This plate carries one side of a conveyor's belt drive, hung under the bed. Datum: the drum's axis on the plate's inner face; x runs toward the motor.

- **Bed:** rail underside 100 mm above, with M8 slot nuts on a line 13.5 mm inboard.
- **Drum:** a 40 mm shaft reaches into the plate and steps down there to 25 mm; its flange bearing sits outside on two M14, 99 mm apart.
- **Gearmotor:** at x = 277.6, adjustable ±6. Its 120 mm round flange passes through; its mounting plate takes four M8 on 124 × 140.
- **Take-up:** a 40 mm long block with a 7.6 mm tongue slides between x = -105 and -255, 60 mm up. Its screw bracket needs two M8 at x = -685 ±11, 73 up.
- **Chain tensioner:** two M8 at x = 149 ±11, 13 up.
- **Chain guard:** M6 at (-93, -28), (160, 74), (160, -76).
- **Cross bars to the other plate:** four M8, positions free.

The belt loads the drum with 1.9 kN, shared by two plates; the chain adds up to 2.2 kN at starting. Stay within 120 mm below the axis.

Everything here must keep its place relative to the drum, so I put it all in one piece: 5 mm S235, laser-cut in one setting and bent once. The upper edge folds inward as a flange 31 mm wide, and five M8 bolts hang it from the rail's slot. Their 9 mm holes start only 4 mm from the bend, which would pull them out of round, so these five are drilled after bending.

The plate is 1,090 mm long and reaches 100 mm below the axis. Toward the take-up end its lower edge slopes up, since nothing there hangs as low as the drum.

The shaft hole is 50 mm, which clears the 40 mm shaft and leaves 16.7 mm of plate to each bearing bolt hole. The motor opening is 122 mm high and 134 mm long: the flange has 1 mm all round and can still shift 6 mm each way.

The take-up slot is 8 × 190 mm. With a 40 mm tongue in it, its ends stop the travel at exactly 150 mm. Four 9 mm holes take the cross bars.

CAD program (FreeCAD, mm):

```python
"""Side plate near."""

import FreeCAD as App
import Part
from FreeCAD import Vector
from math import atan2, cos, pi, sin, sqrt

X, Y, Z = Vector(1, 0, 0), Vector(0, 1, 0), Vector(0, 0, 1)
SIDES = (-1, 1)
ENDS = (-1, 1)
BELT_TOP = 720
BELT_T = 2
FRAME_W = 460
RAIL_W = 25
RAIL_H = 120
RAIL_Y = FRAME_W / 2 - RAIL_W
RAIL_TOP = BELT_TOP - BELT_T
RAIL_Z = RAIL_TOP - RAIL_H
SLOT_Y = RAIL_Y + RAIL_W / 2
DRIVE_X0, DRIVE_KNEE_X, BULKHEAD_X, DRIVE_X1 = -2700, -2130, -1880, -1610
DRIVE_DEPTH, DRIVE_TIP_H = 200, 53
DRIVE_Z = RAIL_Z - DRIVE_DEPTH
SLOPE = atan2(DRIVE_DEPTH - DRIVE_TIP_H, DRIVE_KNEE_X - DRIVE_X0)
PLATE_T, PLATE_OUT = 5, 236
PLATE_IN, PLATE_NECK_Z = PLATE_OUT - PLATE_T, RAIL_Z - 3 * PLATE_T
HANGERS_X = (-2560, -2320, -2070, -1820, -1630)
SPREADER = 20
BOTTOM_T = 2
DRUM_X, DRUM_Z = -1995, RAIL_Z - DRIVE_DEPTH / 2
SHAFT_D = 40
UNIT_PITCH = 99
CHAIN_PITCH = 15.875
CHAIN_LINKS = 54
MOTOR_TEETH = 17
DRUM_TEETH = 21
FREE_LINKS = CHAIN_LINKS - (MOTOR_TEETH + DRUM_TEETH) / 2
CHAIN_CENTRES = round(CHAIN_PITCH / 4 * (FREE_LINKS + sqrt(FREE_LINKS**2 - 2 * ((DRUM_TEETH - MOTOR_TEETH) / pi) ** 2)), 1)
MOTOR_X = DRUM_X + CHAIN_CENTRES
MOTOR_FLANGE = 120
MOTOR_BOLTS = (124, 140)
MOTOR_SHIFT = 6
TAKE_UP_Z = 575
TAKE_UP_STROKE = 150
TAKE_UP_SLACK_X = DRUM_X - 105
BLOCK_L = 40
TONGUE_H = 8
SCREW_DZ = -17
SCREW_DY, SCREW_Z = PLATE_IN - SLOT_Y, TAKE_UP_Z + SCREW_DZ
BRACKET_SCREWS_DX = 11
BRACKET_SCREW_DZ = 13
BRACKET_X, CHAIN_BRACKET_X = DRIVE_X0 + BLOCK_L / 2, -1846
POSTS = ((-2088, 470), (-1835, 572), (-1835, 422))
CLEAR = {4: 4.5, 5: 5.5, 6: 6.6, 8: 9, 10: 11, 14: 15.5}


def on_slope(run, lift):
    """(x, z) so far up the housing's sloping edge from its knee, and so far inside it."""
    return DRIVE_KNEE_X - run * cos(SLOPE) + lift * sin(SLOPE), DRIVE_Z + run * sin(SLOPE) + lift * cos(SLOPE)


def from_drum(x, z):
    return Vector(x - DRUM_X, 0, z - DRUM_Z)


def slot(centre, length, width):
    """A cutter for a slot along x through the cheek, length over all."""
    r = width / 2
    h = length / 2 - r
    a, b = centre + Vector(-h, 0, r), centre + Vector(h, 0, r)
    c, d = centre + Vector(h, 0, -r), centre + Vector(-h, 0, -r)
    wire = Part.Wire([
        Part.LineSegment(a, b).toShape(),
        Part.Arc(b, centre + X * (h + r), c).toShape(),
        Part.LineSegment(c, d).toShape(),
        Part.Arc(d, centre - X * (h + r), a).toShape(),
    ])
    return Part.Face(wire).extrude(Y * -PLATE_T)


SPREADER_IN = BOTTOM_T + SPREADER / 2
SPREADERS = [
    (BULKHEAD_X - SPREADER_IN, RAIL_Z - 38),
    (BULKHEAD_X - 20, DRIVE_Z + SPREADER_IN),
    on_slope(30, SPREADER_IN),
    on_slope(490, SPREADER_IN),
]


def side_plate_holes():
    """Round holes of a side plate, as (diameter, x, z)."""
    found = [(CLEAR[8], x, z) for x, z in SPREADERS]
    found += [(CLEAR[8], BRACKET_X + e * BRACKET_SCREWS_DX, SCREW_Z + BRACKET_SCREW_DZ) for e in ENDS]
    found += [(CLEAR[14], DRUM_X + e * UNIT_PITCH / 2, DRUM_Z) for e in ENDS]  # UCFL 205 frame
    found += [(SHAFT_D + 10, DRUM_X, DRUM_Z), *((CLEAR[6], x, z) for x, z in POSTS)]
    found += [(CLEAR[8], CHAIN_BRACKET_X + e * BRACKET_SCREWS_DX, DRUM_Z + BRACKET_SCREW_DZ) for e in ENDS]
    found += [(CLEAR[8], MOTOR_X + e * MOTOR_BOLTS[0] / 2, DRUM_Z + s * MOTOR_BOLTS[1] / 2) for e in ENDS for s in SIDES]
    return found


def side_plate_cheek():
    """What hangs below the fold, from the drum's axis."""
    shape = [
        (DRIVE_X0, PLATE_NECK_Z),
        (DRIVE_X0, RAIL_Z - DRIVE_TIP_H),
        (DRIVE_KNEE_X, DRIVE_Z),
        (DRIVE_X1, DRIVE_Z),
        (DRIVE_X1, PLATE_NECK_Z),
        (DRIVE_X0, PLATE_NECK_Z),
    ]
    cheek = Part.Face(Part.makePolygon([from_drum(*p) for p in shape])).extrude(Y * -PLATE_T)
    cutters = [Part.makeCylinder(d / 2, PLATE_T, from_drum(x, z), -Y) for d, x, z in side_plate_holes()]
    cutters.append(slot(from_drum(TAKE_UP_SLACK_X - TAKE_UP_STROKE / 2, SCREW_Z), TAKE_UP_STROKE + BLOCK_L, TONGUE_H))
    cutters.append(slot(from_drum(MOTOR_X, DRUM_Z), 2 * MOTOR_SHIFT + MOTOR_FLANGE + 2, MOTOR_FLANGE + 2))
    return cheek.cut(cutters)


def side_plate_flange():
    """The fold and the flange under the rail, with an inside radius of one thickness."""
    x0 = DRIVE_X0 - DRUM_X
    neck, top = PLATE_NECK_Z - DRUM_Z, RAIL_Z - DRUM_Z
    edge_y = PLATE_IN - RAIL_Y
    bend = Vector(x0, PLATE_T, top - 2 * PLATE_T)
    halfway = Vector(0, -cos(pi / 4), sin(pi / 4))
    outer = Part.Arc(bend - Y * (2 * PLATE_T), bend + halfway * (2 * PLATE_T), bend + Z * (2 * PLATE_T)).toShape()
    inner = Part.Arc(bend + Z * PLATE_T, bend + halfway * PLATE_T, bend - Y * PLATE_T).toShape()
    over = Part.makePolygon([
        bend + Z * (2 * PLATE_T),
        Vector(x0, edge_y, top),
        Vector(x0, edge_y, top - PLATE_T),
        bend + Z * PLATE_T,
    ])
    under = Part.makePolygon([
        bend - Y * PLATE_T,
        Vector(x0, 0, neck),
        Vector(x0, -PLATE_T, neck),
        bend - Y * (2 * PLATE_T),
    ])
    section = Part.Face(Part.Wire([outer, *over.Edges, inner, *under.Edges]))
    return section.extrude(X * (DRIVE_X1 - DRIVE_X0))


hangers = [
    Part.makeCylinder(CLEAR[8] / 2, PLATE_T, Vector(x - DRUM_X, SCREW_DY, RAIL_Z - DRUM_Z), -Z)
    for x in HANGERS_X
]

result = side_plate_cheek().fuse(side_plate_flange()).removeSplitter().cut(hangers)
Part.show(result)
```
